A sheet-metal mast, 4 mm thick and 372 mm wide inside, stands on the fast carriage of a glass-cutting table, and this piece backs its foot from within and carries a valve unit. From the middle of the mast's lower edge, three M8 bolts pass at 135 and 25 mm left and 85 right, 20 mm up; the valve unit takes M5 screws 120 left and 80 right, 158 up; the mast itself offers M5 clearance holes at the middle and 150 mm either side, 226 up; and a 16 mm hose grommet sits 140 right, 138 up. Mast and contents weigh about 12 kg, centred 280 mm above the bolts. The mast's roof also holds the moving end of an energy chain, 530 mm above the bolts, and bears up to about 6 kg of it, half of the upper run with its cables. All this is braked square to the mast's back at 20 m/s²; the yearly number is 20.

Braking bends the mast about its one row of bolts with 20 m/s² x (12 kg x 0.28 m + 6 kg x 0.53 m) = 131 N m, nearly half of it from the chain. A 4 mm sheet clamped along a line is weak there. A 12 mm plate, 360 mm wide, has a section modulus of 8640 mm³ and sees about 15 MPa.

It is 240 mm high, so that the load enters the mast again well above the bolts, at three M5 screws near the top edge. The width leaves 6 mm on each side for the mast's bent corners, and the plate's own corners have an 8 mm radius.

The thickness also gives M5 fifteen turns of thread. The valve unit and the mast screws need no nuts. A 24 mm hole clears the hose grommet.

I choose 5052 because a flat plate needs only laser cutting, drilling and tapping, and aluminium keeps the carriage light.

The model, in build123d:

```python
"""Mast plate. Stiffens the mast's foot against braking square to its back, and carries the valves; its origin is in the middle of its lower edge."""

from build123d import *

BACK = (0, 1, 0)
BASE = (Align.CENTER, Align.CENTER, Align.MIN)
CLEARANCE = {3: 3.4, 4: 4.5, 5: 5.5, 6: 6.6, 8: 9, 10: 11, 12: 13.5, 16: 17.5, 20: 22, 24: 26}


def row(count, step, middle=0):
    return [middle + (k - (count - 1) / 2) * step for k in range(count)]


RISER, RISER_X, RISER_Z, RISER_BOLTS = (290, 56, 40), 3765, 1202, row(3, 110, 20)
MAST_X = 3810
MAST_Z0 = RISER_Z - RISER[2] / 2
MAST_PLATE, MAST_PLATE_SCREWS, MAST_PLATE_SCREW_Z = (360, 12, 240), row(3, 150), 1408
VALVES_AT = (3790, 1340)
VALVES_SCREWS = row(2, 200)
TANK_AT = (3950, 1500)
OIL_PORT = (TANK_AT[0], TANK_AT[1] - 180, 16)


def facing(point, way):
    return Location(Plane(origin=point, z_dir=way))


def drill(d, depth, way, points):
    with Locations(*[facing(point, way) for point in points]):
        Cylinder(d / 2, depth, align=BASE, mode=Mode.SUBTRACT)


def rounded(plane, width, height, radius):
    with BuildSketch(plane) as sketch:
        RectangleRounded(width, height, radius)
    return sketch.sketch


width, thickness, height = MAST_PLATE
back = lambda places: [(x - MAST_X, 0, z - MAST_Z0) for x, z in places]
with BuildPart() as plate:
    extrude(rounded(Plane.XZ.shift_origin((0, 0, height / 2)), width, height, 8), amount=-thickness)
    drill(CLEARANCE[8], thickness, BACK, back([(RISER_X + x, RISER_Z) for x in RISER_BOLTS]))
    drill(5, thickness, BACK, back([(VALVES_AT[0] + x, VALVES_AT[1]) for x in VALVES_SCREWS] + [(MAST_X + x, MAST_PLATE_SCREW_Z) for x in MAST_PLATE_SCREWS]))
    drill(OIL_PORT[2] + 8, thickness, BACK, back([OIL_PORT[:2]]))

result = plate.part
```
